- Pivot for the sprung lever that presses filament against a printer's feed wheel.
- Datum: the head's front face, on the axis of one of the feeder motor's M3 screws. That screw runs through the pivot and must be fully tight, with a 7 mm washer under its head.
- Lever: steel, 3 thick, bore reamed to 5. Its back lies 2.5 in front of the datum.
- It swings 8° by hand when filament is changed, and must never bind or need oil.
- Load on the pivot: spring 14 N and filament 22 N at right angles, together 26 N.
- Near a hot end, in air up to about 50 °C.
- 1,600 a year.

The screw has to clamp hard while the lever stays free, so the clamping force must go past the lever. The bush does that: 5.7 long, it carries the washer 0.2 beyond the lever's front.

A collar, 8 in diameter and 2.4 long, spaces the lever off the face. With 0.1 behind and 0.2 in front, the lever has 0.3 of end play. The journal is 4.94, which gives 0.06 in the 5 mm bore, and the 3.2 hole clears the M3 screw.

Brass C360 runs dry on steel, and pressure is low: 26 / (4.94 × 3) = 1.8 MPa. It also cuts cleanly, and the collar is the size of the bar, so only the journal is turned before drilling and parting off. A 0.3 chamfer on the journal's end leads the lever on.

CAD program (CadQuery, mm):

```python
"""Lever bush."""

import cadquery as cq

PLATE = 3
FACE_Y = -48
LEVER_Y = -52
BUSH_BORE, BUSH_JOURNAL, BUSH_D = 3.2, 4.94, 8

BUSH_COLLAR = FACE_Y - LEVER_Y - PLATE / 2
BUSH_L = BUSH_COLLAR + PLATE + 0.2

step = BUSH_COLLAR - 0.1

result = (
    cq.Workplane("XY")
    .circle(BUSH_D / 2)
    .extrude(step)
    .union(
        cq.Workplane("XY")
        .circle(BUSH_JOURNAL / 2)
        .extrude(BUSH_L)
        .faces(">Z")
        .chamfer(0.3)
    )
    .cut(cq.Workplane("XY").circle(BUSH_BORE / 2).extrude(BUSH_L))
)
```
